- Job: a clear window that closes a half-moon opening in the back of a quadcopter's hollow arm and lets light through.
- Datum: the flat seat on the inside of the arm, round the opening; origin at the middle of the opening's straight edge.
- Opening: straight edge 12.5 mm, arc rising 4 mm from it, corners of 0.6 mm radius, walls square to the seat.
- The seat is 1.2 mm wide at the straight edge and at the top of the arc, and 0.9 mm near the arc's ends.
- The arm's outer surface lies about 3.1 mm above the seat on the centre line and 2.6 mm at 5 mm to either side.
- It can be fitted from inside, before the arm is closed.
- Load: a fingertip, 10 N inward.
- Outdoors, dry, 0 to 40 °C.
- 800,000 a year.

The window has to be clear and take knocks, so I mould it in polycarbonate. It enters from inside and is cemented. A flange 1.2 mm thick reaches about 0.9 mm past the opening (0.7 mm near the arc's ends, more at the corners) and lies on the seat, so the window cannot come out through the arm's back.

A 10 N push inward loads the cement over about 28 mm of edge x 0.9 mm = 25 mm², or 0.4 MPa.

At the seat the plug stands 0.1 mm clear of the opening at the straight edge and at the top of the arc, and 0.06 mm near the arc's ends, so it drops in without force. Its top follows the arm's surface and stands 0.2 mm proud. The mould parts at the flange's upper face, and the gate sits on its straight edge, which is hidden inside the arm. Without draft the plug's walls, about 3 mm high, and the flange's edge would drag in the mould, so they have 1° each way from the parting line, which takes 0.06 mm a side off the plug's top.

The model, in CadQuery:

```python
"""Top light. The clear half-moon in an arm's back, cemented in from inside.

Drawn in its place on the craft: x runs out along the arm from the craft's middle, z up from the seam between its upper and lower shells.
The brief's datum lies at x = 119.5, y = 0, z = 7.8, and the arc points outward.
"""

import math
import cadquery as cq


def polar(radius, angle, x=0.0):
    return x + radius * math.cos(math.radians(angle)), radius * math.sin(math.radians(angle))


def tan(angle):
    return math.tan(math.radians(angle))


ROTOR_R = 180
POD_R = 21
POD_ANGLES = (108, 76, 40, 0)
OUTLINE = [(38.5, 38.5), (48, 31), (62, 24.5), (80, 20), (100, 16.5), (121, 13.3), (138, 12), (151, 13.3), (162, 16.5),
           *[polar(POD_R, a, ROTOR_R) for a in POD_ANGLES]]
CROWN = [(20.5, 20.5, 17.8, 0, 19, 34), (31, 13, 17.5, 21, 18.5, 36), (52, 8.5, 16.3, 48, 16.9, 33), (76, 7, 14.4, 75, 15, 24),
         (99, 6, 12.4, 99, 13, 12), (121, 5, 10.4, 121, 10.9, 12), (138, 5, 9.8, 138, 10.3, 12), (152, 6.5, 12.2, 152, 12.8, 14),
         (164, 11.5, 13.9, 163, 14.6, 26),
         *[(*polar(17.3, a, ROTOR_R), 14, s, 15, 40) for a, s in zip(POD_ANGLES, (172, 179, 185, 190))]]
MOON_S, MOON_CHORD, MOON_RISE, MOON_SEAT = 119.5, 12.5, 4, 7.8


def rib(k):
    """Rib k: its poles up the flank to the crease, and on to the spine."""
    s, w, high, spine_s, spine_high, slope = CROWN[k]
    edge, crease = cq.Vector(*OUTLINE[k]), cq.Vector(s, w)
    inward = (crease - edge).normalized()
    run, (along, up) = (crease - edge).Length, polar(1, slope)
    handle = 0.5 * min(run / along, high / up)
    poles = [(0, 0), (0.55 * high * tan(2), 0.55 * high), (run - handle * along, high - handle * up), (run, high)]
    flank = [edge + inward * a + cq.Vector(0, 0, b) for a, b in poles]
    return [*flank, cq.Vector((s + spine_s) / 2, w / 2, spine_high), cq.Vector(spine_s, 0, spine_high)]


def arm_skin():
    """The body above the seam, with an arm along x: the stretch of the arm around the light."""
    ribs = [rib(k) for k in range(len(OUTLINE))]
    spots = [0.0]
    for a, b in zip(OUTLINE, OUTLINE[1:]):
        spots.append(spots[-1] + math.dist(a, b))

    def rail(points, square):
        speeds = (points[1] - points[0]).Length / spots[1], (points[-1] - points[-2]).Length / (spots[-1] - spots[-2])
        ways = [(way * square + cq.Vector(1 - square, 0)) * v
                for way, v in zip((cq.Vector(*polar(1, -45)), cq.Vector(0, -1)), speeds)]
        return cq.Edge.makeSpline(points, tangents=ways, parameters=spots, scale=False)

    def crossing(curve, x):
        """Where a rail passes x, as (y, z)."""
        low, high = spots[0], spots[-1]
        for _ in range(50):
            middle = (low + high) / 2
            point = curve.positionAt(middle, mode="parameter")
            if point.x < x:
                low = middle
            else:
                high = middle
        return point.y, point.z

    rails = [rail([r[i] for r in ribs], square) for i, square in enumerate((1, 1, 1, 1, 0.5, 0))]
    sections = []
    for x in (117, 119, 121, 123, 125):
        left = [crossing(curve, x) for curve in rails]
        right = [(-y, z) for y, z in left]
        sections.append(
            cq.Workplane("YZ", origin=(x, 0, 0))
            .moveTo(*left[0])
            .bezier(left[1:4], includeCurrent=True)
            .bezier(left[4:], includeCurrent=True)
            .bezier([right[4], right[3]], includeCurrent=True)
            .bezier([right[2], right[1], right[0]], includeCurrent=True)
            .close()
            .val()
        )
    return cq.Workplane(obj=cq.Solid.makeLoft(sections))


def half_moon(grow, root, tip, draft=1.0):
    """The opening's outline, wider by grow at the height root, that narrows toward the height tip."""
    edge, top = MOON_S - grow, MOON_S + MOON_RISE + grow
    r = ((MOON_CHORD / 2 + grow) ** 2 + (top - edge) ** 2) / (2 * (top - edge))
    outlines = []
    for z, slim in ((root, 0), (tip, abs(root - tip) * tan(draft))):
        rise = top - edge - 2 * slim
        half = math.sqrt(rise * (2 * (r - slim) - rise))
        outline = (
            cq.Workplane("XY")
            .workplane(offset=z)
            .moveTo(edge + slim, half)
            .threePointArc((top - slim, 0), (edge + slim, -half))
            .close()
            .val()
        )
        outlines.append(outline.fillet2D(0.6 - slim, outline.Vertices()))
    return cq.Workplane(obj=cq.Solid.makeLoft(outlines, True))


light = (
    half_moon(-0.1, MOON_SEAT, 13)
    .intersect(arm_skin().translate((0, 0, 0.2)), clean=False)
    .union(half_moon(0.9, MOON_SEAT, MOON_SEAT - 1.2), clean=False)  # flange, drafted downward from the parting line
)

result = light
```
